The upright of a carton-handling tool hangs from a bolted plate and carries a tilting clamp at its foot. Datum is the underside of the tool flange above it.

The top plate, 150 square, ends at -12.7. The clamp tilts on a pin at -1,262, held by two lugs, 12.7 thick with 1.5 mm bush flanges, that stand on opposite faces. The clamp's cheeks pass outside them, 140 apart. Stay above -1,245.

On a third face, centred at -75, a bracket 76 wide and 102 high holds the tilt cylinder's pin, 304 out from the face. At each tilt with 70 kg the force there swings by about 1.6 kN; a blocked tilt gives 3.0 kN. The joint must last a million tilts.

Hoses and valves hang on its faces too. Indoors, 40 a year.

As a beam this part has an easy life. A blocked tilt brings 3.0 kN x 355 mm, from the cylinder's pin to the column's axis, = 1.07 kN m, and a 101.6 square tube with a 4.76 wall sees 1.07e6 / 53,800 = 20 MPa.

The wall is set by the bracket, which pulls and pushes on one face only and bends it locally. I estimate a range of 84 MPa at the weld's toe, against 126 for a million tilts; that needs a test. Local bending goes with the square of the wall, so a 3.2 wall would more than double it and fail.

At 101.6 wide, with lugs and bush flanges, the column measures 130 and passes between the cheeks. Flat faces take bracket, lugs and valve pads without shaping. S355 hollow section is sawn to 1,207.3, from the top plate to -1,220. It has no holes of its own.

The model, in CadQuery:

```python
"""Tool column, standing on its foot: z = 0 here lies at -1,220 from the datum."""

import cadquery as cq

T5 = 4.76
T13 = 12.7

OUTER_R = 10
TOOL_TUBE, TOOL_FOOT = 101.6, -1220
TOOL_WALL, TOOL_TUBE_R = T5, OUTER_R  # one face alone takes the bracket's moment at every tilt


def rounded_bar(w, h, r, length):
    return cq.Workplane("XY").rect(w, h).extrude(length).edges("|Z").fillet(r)


w = TOOL_TUBE
h = TOOL_TUBE
wall = TOOL_WALL
r = TOOL_TUBE_R
length = -T13 - TOOL_FOOT

result = rounded_bar(w, h, r, length).cut(
    rounded_bar(w - 2 * wall, h - 2 * wall, r - wall, length)
)
```
